This piece ties a moving carriage to its drive belt. x runs along the belt from the clamp's middle, y across the channel from its centre line, z up from its floor.

- The belt is 15 mm wide, from z 2 to 17, with its back at y 12.3 and its teeth toward the middle. It pulls with 175 N either way, and must not be squeezed.
- A bought toothed pad, 18 mm long, engages six teeth. Its back is at y 5, with M3 threads at x ±4.5, z 6.
- The carriage's underside is at z 19.5. Two M3 screws at x ±4.5, y 1.5 reach 7 mm below it.
- The channel's wall is at y 15.5. The belt's other run comes as near as y -3.9.
- The belt is endless, so it can't be threaded in from an end.
- 1,200 a year, for four axes.

An endless belt can only go in edgewise, so the clamp is a block with a pocket open at the bottom. The pocket runs right through along the belt. The toothed pad is screwed to its inner wall, and the outer wall stands at y 12.3, just where the belt's back lies. Together they leave a slot of the belt's own section: the teeth carry the 175 N, and nothing presses on the rubber.

The block is 18 mm long, as long as the pad, and milled from aluminium. Its outer wall is 2.7 mm thick and clears the channel by 0.5 mm. The inner wall is 7.5 mm, because it holds the carriage's two M3 threads from above. They are blind and end above the pad's screws.

The inner face is at y -2.5, only 1.4 mm from the returning belt. The pad's screws are therefore countersunk flush. The underside clears the floor by 1 mm.

CAD program (OpenSCAD, mm):

```openscad
// Belt clamp. With its toothed pad it makes a slot of the belt's own section, and is pushed over the belt edgewise: six teeth carry the pull, and nothing is tightened on the rubber.

$fn = 96;
eps = 0.01;

SIDES = [-1, 1];
SCREW_D = 3;
SCREW_LENGTH = 12;
PITCH = 0.5;
CLEARANCE = 3.4;
SUNK_HEAD = 2.24;

BELT_WIDTH = 15;
BELT_EDGE = 2;
BELT_BACK = 12.3;
CLAMP_HALF = 9;
CLAMP_TOP = 19.5;
CLAMP_BACK = -2.5;
PAD_BACK = 5;

module slab(x0, x1, y0, y1, z0, z1) {
    translate([x0, y0, z0])
        cube([x1 - x0, y1 - y0, z1 - z0]);
}

// Clearance hole with a countersink; the seat is at z = 0, with z toward the head.
module clearance(length) {
    rim = SUNK_HEAD * SCREW_D / 2;
    bore = CLEARANCE / 2;
    rotate_extrude()
        polygon([
            [0, -length - eps],
            [bore, -length - eps],
            [bore, bore - rim],
            [rim + eps, eps],
            [0, eps]
        ]);
}

// Blind thread for a screw, with its run-out and tap drill.
module tapped(length) {
    depth = length + ceil(3 * PITCH) / 2;
    drill_depth = depth + ceil(3.2 * PITCH) / 2;
    translate([0, 0, -depth])
        cylinder(d = SCREW_D, h = depth);
    translate([0, 0, -drill_depth])
        cylinder(d = SCREW_D - PITCH, h = drill_depth);
}

difference() {
    slab(-CLAMP_HALF, CLAMP_HALF, CLAMP_BACK, 15, 1, CLAMP_TOP);
    slab(-CLAMP_HALF - eps, CLAMP_HALF + eps, PAD_BACK, BELT_BACK, 1 - eps, BELT_EDGE + BELT_WIDTH + 0.3);

    for (s = SIDES) {
        translate([s * 4.5, 1.5, CLAMP_TOP + 5])
            tapped(SCREW_LENGTH);
        translate([s * 4.5, CLAMP_BACK, 6])
            rotate([90, 0, 0])
                clearance(PAD_BACK - CLAMP_BACK);
    }
}
```
